This fork clamps a steering gear's pinion and carries one pivot of a car's steering joint; we need 30,000 a year. From the joint's centre, two 15.04 h6 bearing cups lie on the pivot axis, with rounded ends 20 mm out. Each takes 7.9 kN at 15.5 mm, in opposite directions, square to pivot and shaft, reversing. They must never creep out, and a bare cross, 37.9 mm over its 10.2 mm arms, has to go in before them.

The pinion needs a socket 14.05 mm across the flats square to the pivot and 16 mm across the others, within a 19.1 mm circle, and ends 27.5 mm from the centre. Its M8 x 1.25 flange bolt runs parallel to the pivot, 39.5 mm from the centre and 10 mm off the shaft's axis, through a notch in the pinion. A crosswise fork, 26 mm deep with a 27 mm gap, must swing past by 35 degrees.

Thick ears and a threaded lug in one piece call for a forging, in 42CrMo4 at 32 HRC: strong, yet soft enough to stake. The dies part in the plane of the fork, with 6 degrees of draft.

The ears run from 13.5 to 21 mm from the centre, 0.5 mm clear of the other fork, and their roots are 26 mm deep, so the other fork's 27 mm gap passes over them. Both 15 mm bores are reamed in line. The cups end 1 mm below the lands, and four stakes at each push ear metal over their rounded edges. A 2 mm scoop inside each tip lets the cross swing in.

The throat stops at 27 mm, so the pinion's end stays inside the hub. A 2.5 mm slit lets the bolt close the socket. One lug is tapped; the other has an 8.4 mm hole and a flat seat, 18 mm across, for the flange.

The part in FreeCAD (millimetres):

```python
"""Near yoke."""

import FreeCAD as App
import Part
from FreeCAD import Vector
from math import copysign, cos, radians, sin, sqrt, tan

CUP_D = 15
CUP_END = 20
CUP_CORNER = 1.3
DRAFT, BLEND = 6, 5
HUB_CROWN, FORK_CROWN = 22, 18  # the flanks are round only over the parting, then straight at the draft
HUB_END, HUB_CORNER = -48, 3
HUB_STOCK, HUB_FORGED = 3, 27.5  # facing stock and length as forged
FORK_HALF, FORK_CORNER = 22, 2
FORK_BACK = -41  # the fork starts inside the hub
SHOULDER_Y, SHOULDER_R, SHOULDER_ANGLE = -24.5, 25, 35
ROOT_HALF, STEP_Y, STEP_L = 13, -12, 3
EAR_R, EAR_TAPER = 11, 2
SEAM_W, SEAM_DRAFT = 5, 3  # the band along the parting, where the flash is trimmed
GAP_HALF, RELIEF_Y = 13.5, -16
SCOOP_R, SCOOP_DEEP, SCOOP_Y = 10, 2, 4  # inside each ear's tip, where the trunnions swing in
THROAT_HALF, THROAT_Y, THROAT_R = 15.5, -27, 8.5
LAND, LAND_D, LEAD_IN = 21, 25, 0.3
STAKES, STAKE_ANGLE = 4, 45
STAKE_W, STAKE_L, STAKE_DEEP, STAKE_REACH = 2, 1.2, 0.6, 0.7
MOUTH_D, MOUTH_DEEP, MOUTH_CORNER, CHAMFER = 22, 3.5, 1, 0.5
BORE_D, BORE_FLATS = 19.1, 14.05  # the socket's circle and its closer pair of flats; BORE_HIGH is across the other pair
SLIT = 2.5
BOLT_Y, BOLT_D, BOLT_MOUTH = -39.5, 8, 9  # M8 x 1.25 for the vehicle's pinch bolt, which also locks in a notch of the shaft
BOLT_CLEAR, BOLT_SEAT_D = 8.4, 18  # ISO 273 fine clearance and a seat for an ISO 15071 flange head
HUB_HALF, HUB_LOW, HUB_TOP = 15, 13.5, 19
BOLT_Z, BOLT_SEAT, BORE_HIGH = 10, 13, 16
LUG_FACE = HUB_HALF - BOLT_Z * tan(radians(DRAFT))  # half the hub's width at the bolt

ORIGIN = Vector(0, 0, 0)
X, Y, Z = Vector(1, 0, 0), Vector(0, 1, 0), Vector(0, 0, 1)


def symmetric(corners):
    """The corners (x, y, radius) and their mirror images across the Y axis."""
    return [*corners, *((-x, y, radius) for x, y, radius in reversed(corners))]


def outline(corners, z=0, inset=0):
    """Closed wire round the corners at height z; an inset needs them counter-clockwise."""
    points = [Vector(x, y, z) for x, y, _ in corners]
    bends = []
    for i, (_, _, radius) in enumerate(corners):
        back = (points[i] - points[i - 1]).normalize()
        ahead = (points[(i + 1) % len(points)] - points[i]).normalize()
        half = back.getAngle(ahead) / 2
        corner = points[i] + Z.cross(back + ahead) * (inset / (1 + back.dot(ahead)))
        if radius:
            radius -= copysign(inset, back.cross(ahead).z)
        length = radius * tan(half)
        middle = corner + (ahead - back).normalize() * (radius / cos(half) - radius)
        bends.append((corner - back * length, middle, corner + ahead * length))

    edges = []
    for i, (start, middle, end) in enumerate(bends):
        edges.append(Part.LineSegment(bends[i - 1][2], start).toShape())
        if corners[i][2]:
            edges.append(Part.Arc(start, middle, end).toShape())
    return Part.Wire(edges)


def drafted(corners, low, high, draft):
    """Solid that narrows at the draft both down and up from the parting."""
    slope = tan(radians(draft))
    sections = [outline(corners, z, abs(z) * slope) for z in (-low, 0, high)]
    return Part.makeLoft(sections, True, True)


def joint_edges(body, *parts):
    """The edges of the body that none of its parts had."""
    old = Part.makeCompound([edge for part in parts for edge in part.Edges])
    joints = []
    for edge in body.Edges:
        middle = edge.valueAt((edge.FirstParameter + edge.LastParameter) / 2)
        if old.distToShape(Part.Vertex(middle))[0] > 0.01:
            joints.append(edge)
    return joints


def forged_fork():
    """Shoulders and ears as one block: the drafted plan, trimmed to the ears' side view."""
    neck = FORK_HALF - (SHOULDER_Y - HUB_END) * tan(radians(SHOULDER_ANGLE))
    plan = symmetric(
        [(neck, HUB_END, 0), (FORK_HALF, SHOULDER_Y, SHOULDER_R), (FORK_HALF, 2 * EAR_R, 0)]
    )
    block = drafted(plan, ROOT_HALF + 1, ROOT_HALF + 1, DRAFT)
    flanks = [
        edge
        for edge in block.Edges
        if abs(edge.CenterOfMass.z) < 1 and edge.BoundBox.YLength > 0.1
    ]
    block = block.makeFillet(FORK_CROWN, flanks)

    taper = radians(EAR_TAPER)
    eye = (EAR_R * sin(taper), EAR_R * cos(taper))
    step = (STEP_Y, eye[1] + (eye[0] - STEP_Y) * tan(taper))
    upper = [step, (STEP_Y - STEP_L, ROOT_HALF), (FORK_BACK, ROOT_HALF)]
    lower = [(y, -z) for y, z in reversed(upper)]
    left = -FORK_HALF - 1
    tip = Part.Arc(
        Vector(left, eye[0], -eye[1]), Vector(left, EAR_R, 0), Vector(left, eye[0], eye[1])
    )
    rest = Part.makePolygon(
        [Vector(left, y, z) for y, z in [eye, *upper, *lower, (eye[0], -eye[1])]]
    )
    side = Part.Face(Part.Wire([tip.toShape(), *rest.Edges])).extrude(X * (2 * (FORK_HALF + 1)))
    steps = [
        edge
        for edge in side.Edges
        if edge.BoundBox.XLength > 1 and SHOULDER_Y < edge.CenterOfMass.y < STEP_Y + 1
    ]
    side = side.makeFillet(BLEND, steps)

    fork = block.common(side)
    rim = [edge for edge in joint_edges(fork, block, side) if edge.CenterOfMass.y > FORK_BACK + 1]
    return fork.makeFillet(FORK_CORNER, rim)


def forged_yoke():
    """The hub, higher on the side of its clamp lugs, blended into the fork, and the seam along both flanks."""
    back = HUB_END - HUB_STOCK
    hub = drafted(
        symmetric([(HUB_HALF, back, 0), (HUB_HALF, back + HUB_FORGED, 0)]), HUB_LOW, HUB_TOP, DRAFT
    )
    hub = hub.makeFillet(HUB_CROWN, [edge for edge in hub.Edges if abs(edge.CenterOfMass.z) < 1])
    # All edges but the level ones that bound the crown
    corners = [
        edge
        for edge in hub.Edges
        if abs(edge.CenterOfMass.z) > HUB_LOW / 2 or edge.BoundBox.ZLength > 0.1
    ]
    hub = hub.makeFillet(HUB_CORNER, corners)
    fork = forged_fork()
    forging = hub.fuse(fork)
    forging = forging.makeFillet(BLEND, joint_edges(forging, hub, fork))

    neck = SHOULDER_Y - (FORK_HALF - HUB_HALF) / tan(radians(SHOULDER_ANGLE))
    plan = symmetric(
        [
            (HUB_HALF, HUB_END - 1, 0),
            (HUB_HALF, neck, BLEND),
            (FORK_HALF, SHOULDER_Y, SHOULDER_R),
            (FORK_HALF, 0, 0),
        ]
    )
    seam = drafted(plan, SEAM_W / 2, SEAM_W / 2, SEAM_DRAFT)
    return forging.fuse(seam)


def gap_outline(z):
    """The milled inside of the fork, from one ear's tip round the throat to the other's."""
    wall = [
        (GAP_HALF, 2 * EAR_R, 0),
        (GAP_HALF, STEP_Y, THROAT_R),
        (THROAT_HALF, RELIEF_Y, THROAT_R),
        (THROAT_HALF, THROAT_Y, THROAT_R),
    ]
    return outline(symmetric(wall), z)


def machined_yoke():
    stock = Part.makeBox(
        4 * HUB_HALF,
        2 * HUB_STOCK,
        4 * HUB_TOP,
        Vector(-2 * HUB_HALF, HUB_END - 2 * HUB_STOCK, -2 * HUB_TOP),
    )
    yoke = forged_yoke().cut(stock)

    # Gap between the ears
    yoke = yoke.cut(Part.Face(gap_outline(-HUB_TOP - 1)).extrude(Z * (2 * (HUB_TOP + 1))))
    x = GAP_HALF + SCOOP_DEEP - SCOOP_R
    right_low, right_high = Vector(x, SCOOP_Y, -SCOOP_R), Vector(x, SCOOP_Y, SCOOP_R)
    left_low, left_high = Vector(-x, SCOOP_Y, -SCOOP_R), Vector(-x, SCOOP_Y, SCOOP_R)
    slot = [
        Part.Arc(right_low, Vector(x + SCOOP_R, SCOOP_Y, 0), right_high),
        Part.LineSegment(right_high, left_high),
        Part.Arc(left_high, Vector(-x - SCOOP_R, SCOOP_Y, 0), left_low),
        Part.LineSegment(left_low, right_low),
    ]
    scoop = Part.Face(Part.Wire([curve.toShape() for curve in slot])).extrude(Y * EAR_R)
    yoke = yoke.cut(scoop)

    # Counterbore and flatted bore
    floor = HUB_END + MOUTH_DEEP
    mouth_r = MOUTH_D / 2
    profile = Part.makePolygon(
        [
            Vector(0, floor, mouth_r - MOUTH_CORNER),
            Vector(0, floor, 0),
            Vector(0, HUB_END, 0),
            Vector(0, HUB_END, mouth_r + CHAMFER),
            Vector(0, HUB_END + CHAMFER, mouth_r),
            Vector(0, floor - MOUTH_CORNER, mouth_r),
        ]
    )
    inward = MOUTH_CORNER * (1 - sqrt(0.5))
    corner = Part.Arc(
        Vector(0, floor - MOUTH_CORNER, mouth_r),
        Vector(0, floor - inward, mouth_r - inward),
        Vector(0, floor, mouth_r - MOUTH_CORNER),
    )
    mouth = Part.Face(Part.Wire([*profile.Edges, corner.toShape()])).revolve(ORIGIN, Y, 360)
    bore = Part.makeCylinder(BORE_D / 2, -HUB_END, Vector(0, HUB_END, 0), Y).common(
        Part.makeBox(
            BORE_FLATS, -HUB_END, BORE_HIGH, Vector(-BORE_FLATS / 2, HUB_END, -BORE_HIGH / 2)
        )
    )
    yoke = yoke.cut(mouth).cut(bore)

    # Lands and cup bores
    profile = Part.makePolygon(
        [
            Vector(0, 0, 0),
            Vector(0, CUP_D / 2, 0),
            Vector(LAND - LEAD_IN, CUP_D / 2, 0),
            Vector(LAND, CUP_D / 2 + LEAD_IN, 0),
            Vector(LAND, LAND_D / 2, 0),
            Vector(LAND + FORK_HALF, LAND_D / 2, 0),
            Vector(LAND + FORK_HALF, 0, 0),
            Vector(0, 0, 0),
        ]
    )
    cup = Part.Face(profile).revolve(ORIGIN, X, 360)
    for shape in (cup, cup.mirror(ORIGIN, X)):
        yoke = yoke.cut(shape.rotated(ORIGIN, X, STAKE_ANGLE))

    # Clamp: seat and clearance in one lug, thread in the other, the slit between them
    seat = Vector(BOLT_SEAT, BOLT_Y, BOLT_Z)
    yoke = yoke.cut(Part.makeCylinder(BOLT_SEAT_D / 2, FORK_HALF, seat, X))
    yoke = yoke.cut(Part.makeCylinder(BOLT_CLEAR / 2, BOLT_SEAT, Vector(0, BOLT_Y, BOLT_Z), X))
    thread = Vector(-LUG_FACE, BOLT_Y, BOLT_Z)
    yoke = yoke.cut(Part.makeCylinder(BOLT_MOUTH / 2, LUG_FACE, thread - X * LUG_FACE, X))
    yoke = yoke.cut(
        Part.makeCone(BOLT_MOUTH / 2, BOLT_D / 2, (BOLT_MOUTH - BOLT_D) / 2, thread, X)
    )
    yoke = yoke.cut(Part.makeCylinder(BOLT_D / 2, LUG_FACE, thread, X))
    slit = Part.makeBox(SLIT, -HUB_END, 2 * HUB_TOP, Vector(-SLIT / 2, HUB_END, 0))
    return yoke.cut(slit)


r, top = CUP_D / 2, LAND - STAKE_DEEP
root = CUP_END - CUP_CORNER * (2 - sqrt(2))
# The tab runs on into the wall of the cup bore
tab = Part.Face(
    Part.makePolygon(
        [
            Vector(root - STAKE_REACH, r + STAKE_REACH, -STAKE_W / 2),
            Vector(top, r + STAKE_REACH, -STAKE_W / 2),
            Vector(top, r - STAKE_REACH, -STAKE_W / 2),
            Vector(root + STAKE_REACH, r - STAKE_REACH, -STAKE_W / 2),
            Vector(root - STAKE_REACH, r + STAKE_REACH, -STAKE_W / 2),
        ]
    )
).extrude(Z * STAKE_W)
pocket = Part.makeBox(
    2 * STAKE_DEEP, 2 * STAKE_L, STAKE_W, Vector(top, r - STAKE_L, -STAKE_W / 2)
)

yoke = machined_yoke()
pockets, tabs = [], []
for shape, group in ((pocket, pockets), (tab, tabs)):
    for stake in (shape, shape.mirror(ORIGIN, X)):
        for i in range(STAKES):
            group.append(stake.rotated(ORIGIN, X, STAKE_ANGLE + i * 360 / STAKES))
yoke = yoke.cut(pockets).multiFuse(tabs).removeSplitter()

result = yoke
Part.show(result)
```
